To pull a power module out of its cage, a technician needs something to hold that folds away afterwards. Datum: the pivot axis, which is horizontal, 12 mm ahead of the module's front face and 36.5 mm above its underside.

Two posts, 32 mm apart between centres, each have a slot 3.2 mm wide with a 1.5 mm pin across it. The slot's floor is 3.3 mm from the pin, toward the face. Idle, the handle hangs down in front of the fan; it must not reach below the module or stand more than 20 mm from the face. The mains inlet begins 22.5 mm to one side of the middle. Swung out level, it must take two fingers and a pull of 134 N.

Dry indoor air, bare hands. Quantity: 20,000 a year.

A U bent from flat bar needs no joints. I use mild steel S235, 3 × 4 mm, bent, drilled and then plated against hands and air.

The 3 mm side fits the slots with 0.1 mm on each side. Across the grip the pull bends the bar on its 3 mm depth: 134 × 32/4 / (4 × 3²/6) = 179 MPa, against 235.

The grip's centre line is 33 mm from the pivot. Swung out, that leaves 43.5 mm between the module's face and the grip. Two adult fingers side by side are 35 to 40 mm wide, and straight legs would leave them 29 mm, 6 to 11 mm too little. So the legs are cranked outward just past the posts, 4 mm on the inlet's side and 7 mm on the other, which gives 40 mm. The cranks end 14 mm from the pivot, 17.5 mm short of the grip's inner side; a thick finger's rounded back may reach in between them. The handle passes the inlet by 1 mm. The cranks leave the stress in the grip at 179 MPa, since the pins are still 32 mm apart; the longer crank bends its own leg at 134/2 × 7 / (4 × 3²/6) = 78 MPa. Hanging, the handle ends 34.5 mm below the pivot, 2 mm above the module's underside, and it stands 14 mm from the face. Pushed in by 13°, it rests on the heads of the fan's lower screws, which does no harm.

The legs run 2.5 mm past the pins. Their corners then swing at 3.2 mm, 0.1 mm short of the slots' floors. The eyes' play of 0.15 mm lets them rub there if the handle is pushed toward the face, but not jam. The eyes are 1.8 mm for 1.5 mm pins, loose enough for the handle to fall by its own weight.

CAD program (CadQuery, mm):

```python
"""Handle. It hangs from its pivot, the y axis."""

import cadquery as cq

FAN_P = 32
BAR, HANDLE_TAIL, HANDLE_EYE = (3, 4), 2.5, 1.8
HANDLE_DROP, HANDLE_R = 33, 5  # on the bar's centre line
CRANKS = (7, 4)  # outward, for two fingers; the inlet is on the +y side
CRANK_START, CRANK_END = 4.5, 14  # below the pivot, clear of the posts
CRANK_HALF = (CRANK_END - CRANK_START) / 2  # each crank is two equal arcs

path = (
    cq.Workplane("YZ")
    .moveTo(-FAN_P / 2, HANDLE_TAIL)
    .vLineTo(-CRANK_START)
    .tangentArcPoint((-CRANKS[0] / 2, -CRANK_HALF), relative=True)
    .tangentArcPoint((-CRANKS[0] / 2, -CRANK_HALF), relative=True)
    .vLineTo(-HANDLE_DROP + HANDLE_R)
    .tangentArcPoint((HANDLE_R, -HANDLE_R), relative=True)
    .hLineTo(FAN_P / 2 + CRANKS[1] - HANDLE_R)
    .tangentArcPoint((HANDLE_R, HANDLE_R), relative=True)
    .vLineTo(-CRANK_END)
    .tangentArcPoint((-CRANKS[1] / 2, CRANK_HALF), relative=True)
    .tangentArcPoint((-CRANKS[1] / 2, CRANK_HALF), relative=True)
    .vLineTo(HANDLE_TAIL)
)

handle = (
    cq.Workplane("XY", origin=(0, -FAN_P / 2, HANDLE_TAIL))
    .rect(BAR[1], BAR[0])
    .sweep(path)
)
eyes = cq.Workplane("XZ").circle(HANDLE_EYE / 2).extrude(FAN_P, both=True)

result = handle.cut(eyes)
```
